The power switch of a small robot sits on a board under a lift-off cover. We need the piece that a finger presses, and it has to come away with the cover.

Take z = 0 at the top of the switch's plunger when it is latched on. The plunger is 3 x 2.4 mm, rises 1.8 mm when off and goes down 0.6 mm at the end of a press. The cover's ceiling is at z 3.8 and its outer face at z 5.4, with an 8.4 mm hole. Under the ceiling runs a round bore of 14.2 mm. A ring with an 11.6 mm hole closes that bore from below, its top at z -1.2.

The cap may turn freely, must never sink below the roof, and should show whether the robot is on. A push is about 3 N. Yearly need: 100.

A cap that can turn needs an underside that works at any angle, so it is flat and simply stands on the plunger.

The stem is 7.8 mm across, 0.3 mm clear of the hole all round, and the cap is 7.1 mm high. That puts its top 1.7 mm above the roof when on, 3.5 mm when off and still 1.1 mm at the end of a press. The difference between on and off can be seen and felt.

A flange of 13.6 x 1.2 mm keeps the cap between ceiling and ring. It overlaps the ring's hole by 1 mm all round, and by 0.7 mm when the cap sits to one side. With the plunger up, the flange's top is at z 3.0, so 0.8 mm remains to the ceiling and the switch always reaches its stop first.

It is filament-printed solid in PETG, flange down, which needs no support. The top edge has a 0.3 mm chamfer.

The part in CadQuery (millimetres):

```python
"""Button cap. z = 0 at its flat underside, which stands on the switch's plunger at any turn."""

import cadquery as cq

TUB_TOP = 26
DECK_T = 3.6
DECK_TOP = TUB_TOP + DECK_T
POST_H = 3
BUTTON_D = 7.8
BUTTON_TOP = 53.5
FLANGE_D = 13.6
FLANGE_H = 1.2
PLUNGER_TOP = 12.2
SHIELD_T = 1.6
SHIELD_Z = DECK_TOP + POST_H
SHIELD_TOP = SHIELD_Z + SHIELD_T
CAP_Z = SHIELD_TOP + PLUNGER_TOP

result = (
    cq.Workplane("XY")
    .circle(BUTTON_D / 2)
    .extrude(BUTTON_TOP - CAP_Z)
    .faces(">Z")
    .edges()
    .chamfer(0.3)
    # the flange keeps it between roof and keeper
    .union(cq.Workplane("XY").circle(FLANGE_D / 2).extrude(FLANGE_H))
)
```
